- Body of a four-pole load-break switch, 690 V, 630 A. It holds contacts and drive and keeps the poles' arcs apart.
- Datum: plate face, shaft axis. Plate screws M6 at (±120, ±73.5).
- Poles at x ±32.5, ±97.5. Terminals 30 x 6 mm (25 at x 97.5), 61.5 up; M6 at y ±55.
- Arc cages 51 x 17 x 57 high, y 28 to 45 on both sides, venting outward.
- Carrier 252 x 39 mm, 48 round the shaft, rises 25 from height 7.5. Openings 13 x 30 at (±65, 0). Buffers round them stop up to 10 J within 3.5 mm, at either end.
- Guide pins 10 mm at (±118, 0); shaft journal 10 mm; cam bore 18 mm; cam sleeve 34 mm inside.
- Drive tray 64 up: M4 at (±133.5, 0), (0, ±38); its anvils 57.5 up: M4 at (±65, ±7).
- Lid 68 up: M4 at x 0, ±136.5, y ±52.5.
- 2,000 a year; 3,000 operations.

Hot terminals, arcs and lasting screw loads call for a thermoset, so the base is compression-moulded BMC. Eight M6 and fourteen M4 blind inserts are moulded in.

- **Chambers:** each break has its own, 54 x 20 mm, open to the carrier only by a 26 mm slot. Ports lead the gas into a room under the terminal, where it cools before it leaves through the long side.
- **Pillars:** two, 12 x 29 mm at the foot, rise through the carrier's openings. They continue the partitions and hold the anvils. Stopping 10 J in 3.5 mm peaks near 2 x 10 / 0.0035 = 5.7 kN. On about 510 mm² beside the inserts, that is 11 MPa.
- **Plinths:** round the pillars the floor thickens from 4 to 7 mm of solid material, which passes the opening blow straight to the plate.
- **Centre boss:** the shaft's journal turns inside it, the cam outside.
- **Lugs:** between terminals they rise to 79 mm, 11.5 mm above the copper, and lengthen the creepage path.

The model, in CadQuery:

```python
"""Switch base."""

from math import radians, sqrt, tan
import cadquery as cq

DRAFT, BORE_DRAFT, STEEP_DRAFT = 1, 0.5, 3
ROOT_R = 1
PLAY = 0.2  # a side, round what sits or runs in a moulding
SNUG = 0.1  # a side, round what a moulding locates
SEAT_PLAY = 0.3  # a side, round what is screwed down in a moulding
END_PLAY = 0.4  # lengthwise, for what lies between two pieces
SIDES = (-1, 1)
M6_CLEAR = 6.6
NUT_D = 9
NUT_L = 12
BAR_W = 30
CORE_R = 3
POLE_PITCH = 65
POLES = [k * POLE_PITCH for k in (-1.5, -0.5, 0.5, 1.5)]
SWITCH_W = 295
SWITCH_H = 129
SWITCH_R = 10
DECK_Z, SWITCH_FLOOR, SWITCH_SPREAD = 68, 4, 1  # floor thickness
CHAMBER_W, CHAMBER_L, CHAMBER_Y, CHAMBER_R = 54, 20, 36.5, 2
BLADE_SLOT_W, ROOM_L, SLIT = 26, 254, 0.35  # SLIT: a side, between the carrier's fins and the walls
PARTITIONS = (-POLE_PITCH, 0, POLE_PITCH)
TERMINAL_Z = 61.5
TERMINAL_SCREW_Y = 55
TERMINAL_SCREWS = [(x, s * TERMINAL_SCREW_Y) for x in POLES for s in SIDES]
NEUTRAL_W = 25
LUG_W, LUG_Y, LUG_TOP, LUG_R, LUG_GROOVE = 14, 78, 79, 3, (3, 7)
LUG_NECK, LUG_NECK_Y, LUG_FLUTE_D = 11, 70.5, 10
FOOT_AT, FOOT_W, FOOT_T, FOOT_END, FOOT_R = (120, 73.5), 22, 6.5, 8, 4
FEET = [(sx * FOOT_AT[0], sy * FOOT_AT[1]) for sx in SIDES for sy in SIDES]
TERMINAL_CORE_L, GABLE_CORE, LUG_CORE, LUG_CORE_Y = 11, (12, 119), (8, 9), 68
PARTITION_CORE, PARTITION_CORE_Y, MIDDLE_CORE_Y, NUT_SKIN = (6, 25), 36.5, 47, 3
SMALL_NUT_D, SMALL_NUT_L = 6.5, 10  # moulded-in M4 nuts
LID_SCREW_X = 136.5
LID_SCREW_Y = 52.5
LID_SCREWS = [(k * LID_SCREW_X, sy * LID_SCREW_Y) for k in (-1, 0, 1) for sy in SIDES]
GAP, LAND = 10, 7  # from horn to knife at OFF; flat on flat at ON
HORN_H = 2
BEVEL_H = 6
STROKE = GAP + HORN_H + BEVEL_H + LAND
BLADE_H = 20
CARRIER_W = 38.6
CARRIER_FLOOR = 3.4
WEB_H = 21.5
WEB_Y = 15
CARRIER_H = 2 * CARRIER_FLOOR + BLADE_H + PLAY
RING_FLAT = 12.5
RING_Y = 23.9
OVERRUN = 3.5  # room beyond each end of the stroke, in which the buffers stop the carrier
CARRIER_Z = SWITCH_FLOOR + OVERRUN
HIGHEST_Z = CARRIER_Z + STROKE + OVERRUN
CARRIER_STOP_Z, ANVIL_Z = HIGHEST_Z + CARRIER_H, HIGHEST_Z + WEB_H
PILLAR_T = 12
PILLAR_SCREW_Y = 7
PILLARS = [(s * POLE_PITCH, 0) for s in SIDES]
PILLAR_SCREWS = [(x, s * PILLAR_SCREW_Y) for x, _ in PILLARS for s in SIDES]
BUFFER_ROOM_D = 12
BUFFER_AT = (13, 7)
PLINTH_Z = 7
GUIDE_X = 118
GUIDE_Z = 1.5
GUIDES = [(s * GUIDE_X, 0) for s in SIDES]
GUIDE_SEAT_D = 10.15
GUIDE_BOSS_D = 16
GUIDE_BOSS_H = 2
FLUE_H = 22
FLUE_X = 15
FLUE_Z = 35
PORT_W, PORT_L, PORT_Z, OUTLET_W, OUTLET_L, OUTLET_H = 12, 11, FLUE_Z - FLUE_H / 2, 20, 14, 25
SHAFT_Z = 6.8
JOURNAL_D = 10
JOURNAL_L = 10
SHAFT_WASHER = (6.4, 18, 1.6)
CAM_R = 16.6
CAM_Z = 12
CAM_HUB_D = 22.2
CAM_BORE = 18
CAM_SEAT_Z = CAM_Z - END_PLAY  # the cam bears on this seat at ON, and on the driver at OFF
SLEEVE_SEAT_Z = 10
SLEEVE_KEY = (4, 2)
SLEEVE_KEY_X = 16
TRAY_L = 288
TRAY_W = 42
TRAY_R = 4.5
TRAY_Z = 64
TRAY_BOWL_R = 29.8
TRAY_BELLY_W = 48
TRAY_BELLY_X = (20, 44)
TRAY_CHEEK = (15, 44.2)
TRAY_SCREW_X = 133.5
TRAY_SCREW_Y = 38
TRAY_FIXINGS = [(s * TRAY_SCREW_X, 0) for s in SIDES] + [(0, s * TRAY_SCREW_Y) for s in SIDES]
SMALL_NUTS = ((LID_SCREWS, DECK_Z), (TRAY_FIXINGS, TRAY_Z), (PILLAR_SCREWS, ANVIL_Z))
EAR_W = 26
EAR_Y = 44
END_FLOAT = 0.1


def placed(piece, at):
    """Copies of the piece at the given points, as one compound."""
    solid = piece.solids().val()
    return cq.Workplane(obj=cq.Compound.makeCompound([solid.moved(cq.Location((x, y, 0))) for x, y in at]))


def pad(plan, z0, z1, taper, at=((0, 0),)):
    """Extrudes the plan, symmetric about Y = 0, from z0 to z1, toward which it narrows."""
    plane = cq.Plane((0, 0, z0), (1, 0, 0), (0, 0, z1 - z0))
    return placed(cq.Workplane(plane).placeSketch(plan).extrude(abs(z1 - z0), taper=taper), at)


def rect(w, h, z0, z1, taper, r=0, at=((0, 0),)):
    """A block, w by h at z0, that narrows toward z1; with a negative taper it widens."""
    if taper < 0:
        lean = abs(z1 - z0) * tan(radians(-taper))
        return rect(w + 2 * lean, h + 2 * lean, z1, z0, -taper, r + lean if r else 0, at)
    plan = cq.Sketch().rect(w, h)
    if r:
        plan = plan.vertices().fillet(r)
    return pad(plan, z0, z1, taper, at)


def disc(d, z0, z1, taper=0, at=((0, 0),)):
    """A round piece, d wide at z0, that narrows toward z1; with a negative taper it widens."""
    end_r = d / 2 - abs(z1 - z0) * tan(radians(taper))
    (low, low_r), (high, high_r) = sorted([(z0, d / 2), (z1, end_r)])
    profile = [(0, low), (low_r, low), (high_r, high), (0, high)]
    return placed(cq.Workplane("XZ").polyline(profile).close().revolve(), at)


def mirrored(x, y):
    return sorted({(sx * x, sy * y) for sx in SIDES for sy in SIDES})


def switch_coring():
    """The rooms that are cored from behind, in the ends, lugs and walls. Those under the terminals cool the arc's gas and let it out"""
    under_nuts, lean = TRAY_Z - SMALL_NUT_L - NUT_SKIN, PORT_Z * tan(radians(DRAFT))
    outlets = [(x, s * SWITCH_H / 2) for x in POLES for s in SIDES]
    lug_cores = [(x, s * LUG_CORE_Y) for x in PARTITIONS for s in SIDES]
    return (
        rect(CHAMBER_W, TERMINAL_CORE_L, 0, PORT_Z, DRAFT, CORE_R, TERMINAL_SCREWS)
        # The walls lean more at the ports and outlets, where the mould's halves shut on each other
        .union(rect(CHAMBER_W - 2 * lean, TERMINAL_CORE_L - 2 * lean, PORT_Z, TERMINAL_Z - NUT_L - NUT_SKIN, STEEP_DRAFT, CORE_R - lean, TERMINAL_SCREWS))
        .union(rect(OUTLET_W, OUTLET_L, 0, OUTLET_H, STEEP_DRAFT, at=outlets))
        .union(rect(*GABLE_CORE, 0, under_nuts, DRAFT, SWITCH_R / 2, mirrored(LID_SCREW_X, 0)))
        .union(rect(*LUG_CORE, 0, DECK_Z - SWITCH_FLOOR, DRAFT, CHAMBER_R, lug_cores))
        .union(rect(*PARTITION_CORE, 0, TRAY_Z - SWITCH_FLOOR, DRAFT, CHAMBER_R, mirrored(POLE_PITCH, PARTITION_CORE_Y)))
        .union(rect(*PARTITION_CORE, 0, under_nuts, DRAFT, CHAMBER_R, mirrored(0, MIDDLE_CORE_Y)))
        .union(disc(SHAFT_WASHER[1] + 4 * SEAT_PLAY, 0, SHAFT_Z + PLAY, DRAFT))
    )


def ring_room(play):
    """The room in which the carrier's beam widens round the cam."""
    lean = (DECK_Z - SWITCH_FLOOR) * tan(radians(BORE_DRAFT))
    y = RING_Y + play + lean
    reach = RING_FLAT + RING_Y + 2 * play + lean * sqrt(2)  # of the slanting walls, on the X axis
    x = reach - y
    plan = cq.Sketch().polygon([(x, -y), (reach, 0), (x, y), (-x, y), (-reach, 0), (-x, -y), (x, -y)])
    return pad(plan, DECK_Z, SWITCH_FLOOR, BORE_DRAFT)


def buffer_plinths(inset):
    """The plinths under the room in which the four buffers round each pillar bulge."""
    w, h = [2 * (at - inset) + BUFFER_ROOM_D for at in BUFFER_AT]
    return rect(w, h, SWITCH_FLOOR, PLINTH_Z, DRAFT, BUFFER_ROOM_D / 2 - inset, PILLARS)


def sleeve_keys(play):
    """Two keys inside the sleeve's foot keep it from turning; with play, their notches in the base's boss."""
    w, h = [size + 2 * play for size in SLEEVE_KEY]
    return rect(w, h, SWITCH_FLOOR, SLEEVE_SEAT_Z, -DRAFT, ROOT_R / 2, mirrored(SLEEVE_KEY_X, 0))


def tray_belly(play):
    """The belly of the tray's trough, in which the springs swing."""
    (x0, x1), y0, y1 = TRAY_BELLY_X, TRAY_BELLY_W / 2 + play, TRAY_W / 2 + play
    x2, y2 = 2 * x1 - x0, 2 * y1 - y0  # the slanting sides run on into the trough
    plan = cq.Sketch().polygon([(x0, -y0), (x2, -y2), (x2, y2), (x0, y0), (-x0, y0), (-x2, y2), (-x2, -y2), (-x0, -y0), (x0, -y0)])
    return pad(plan, DECK_Z, TRAY_Z, DRAFT)


across = 2 * LUG_Y
base = rect(SWITCH_W + 2 * SWITCH_SPREAD, SWITCH_H + 2 * SWITCH_SPREAD, 0, DECK_Z, DRAFT, SWITCH_R + SWITCH_SPREAD)
base = base.union(rect(FOOT_W, 2 * (FOOT_AT[1] + FOOT_END), 0, FOOT_T, DRAFT, FOOT_R, mirrored(FOOT_AT[0], 0)))
# The hollows between the feet and the walls
base = base.edges().filter(
    lambda e: 1 < e.Center().z < FOOT_T + 1 and abs(e.Center().y) < SWITCH_H / 2 + SWITCH_SPREAD
).fillet(ROOT_R)
base = base.cut(disc(M6_CLEAR, 0, FOOT_T, -DRAFT, FEET))

# Lugs between the terminals lengthen the creepage path, and are grooved for terminal shields
flutes = [(x + dx, y) for x in PARTITIONS for dx, y in mirrored((LUG_NECK + LUG_FLUTE_D) / 2, LUG_NECK_Y)]
grooves = [(x, s * LUG_Y) for x in PARTITIONS for s in SIDES]
base = (
    base.union(rect(LUG_W + 2 * SWITCH_SPREAD, across + 2 * SWITCH_SPREAD, 0, LUG_TOP, DRAFT, LUG_R, [(x, 0) for x in PARTITIONS]))
    .cut(rect(SWITCH_W, SWITCH_H + 4 * SEAT_PLAY, LUG_TOP, DECK_Z, DRAFT))
    .cut(disc(LUG_FLUTE_D, LUG_TOP, 0, DRAFT, flutes))
    .cut(rect(*LUG_GROOVE, LUG_TOP, FOOT_T, BORE_DRAFT, at=grooves))
)

# Each break has a chamber of its own, open to the carrier only by the blades' slot
chambers = [(x, s * CHAMBER_Y) for x in POLES for s in SIDES]
base = (
    base.cut(rect(CHAMBER_W, CHAMBER_L, DECK_Z, SWITCH_FLOOR, DRAFT, CHAMBER_R, chambers))
    .cut(rect(BLADE_SLOT_W, 2 * CHAMBER_Y, DECK_Z, SWITCH_FLOOR, DRAFT, at=[(x, 0) for x in POLES]))
    .cut(rect(ROOM_L, CARRIER_W + 2 * (SNUG + SLIT), SWITCH_FLOOR, DECK_Z, -BORE_DRAFT))
    .cut(ring_room(SNUG + SLIT))
)

# Two pillars carry the partitions through the carrier. Their plinths take its blow at OFF, and their nuts the blow at ON
base = base.union(buffer_plinths(2 * SLIT))
base = base.union(rect(PILLAR_T, 2 * (WEB_Y - SLIT), SWITCH_FLOOR, ANVIL_Z, BORE_DRAFT, ROOT_R, PILLARS))

# A port behind each of the cage's flues breaks into the room under the terminal
ports = [(x + dx, y) for x in POLES for dx, y in mirrored(FLUE_X, CHAMBER_Y + CHAMBER_L / 2)]
base = base.cut(rect(PORT_W, PORT_L, DECK_Z, PORT_Z, DRAFT, at=ports))

# Seats of the guide pins, and a stepped boss that bears sleeve and cam outside and the shaft inside
base = base.union(disc(GUIDE_BOSS_D, SWITCH_FLOOR, SWITCH_FLOOR + GUIDE_BOSS_H, DRAFT, GUIDES))
root_x, root_y = GUIDE_X + GUIDE_BOSS_D / 2, CARRIER_W / 2
base = base.edges(
    cq.selectors.BoxSelector((-root_x, -root_y, SWITCH_FLOOR - 0.01), (root_x, root_y, SWITCH_FLOOR + 0.01))
).fillet(SEAT_PLAY)
base = (
    base.union(disc(2 * CAM_R, SWITCH_FLOOR, SLEEVE_SEAT_Z, DRAFT).cut(sleeve_keys(PLAY)))
    .union(disc(CAM_HUB_D, SLEEVE_SEAT_Z, CAM_SEAT_Z, DRAFT))
    .cut(disc(GUIDE_SEAT_D, SWITCH_FLOOR + GUIDE_BOSS_H, GUIDE_Z, at=GUIDES))
    .union(disc(CAM_BORE - 2 * PLAY, CAM_SEAT_Z, SHAFT_Z + JOURNAL_L - END_FLOAT, DRAFT))
    .cut(disc(JOURNAL_D + PLAY, SHAFT_Z + PLAY, SHAFT_Z + JOURNAL_L, -BORE_DRAFT))
)

# Seats of the terminals
for x, w in zip(POLES, (BAR_W, BAR_W, BAR_W, NEUTRAL_W)):
    base = base.cut(rect(w + 2 * SNUG, across, TERMINAL_Z, DECK_Z, -DRAFT, at=[(x, 0)]))
base = base.cut(disc(NUT_D, TERMINAL_Z, TERMINAL_Z - NUT_L, at=TERMINAL_SCREWS))

# Seat of the drive tray: a trough with a belly, cheeks outside the carrier's fins, ears, and a round bowl for driver and crank
cheek_w, cheek_h = [size + 2 * SEAT_PLAY for size in TRAY_CHEEK]
base = (
    base.cut(rect(TRAY_L + 2 * SEAT_PLAY, TRAY_W + 2 * SEAT_PLAY, DECK_Z, TRAY_Z, DRAFT, TRAY_R + SEAT_PLAY))
    .cut(tray_belly(SEAT_PLAY))
    .cut(rect(cheek_w, cheek_h, DECK_Z, TRAY_Z, DRAFT, at=PILLARS))
    .cut(rect(EAR_W + 2 * ROOT_R, 2 * (EAR_Y + SEAT_PLAY), DECK_Z, TRAY_Z, DRAFT))
    .cut(disc(2 * (TRAY_BOWL_R + END_PLAY), DECK_Z, CARRIER_STOP_Z - PLAY, DRAFT))
)
for places, z in SMALL_NUTS:
    base = base.cut(disc(SMALL_NUT_D, z, z - SMALL_NUT_L, at=places))
base = base.cut(switch_coring())

result = base
```
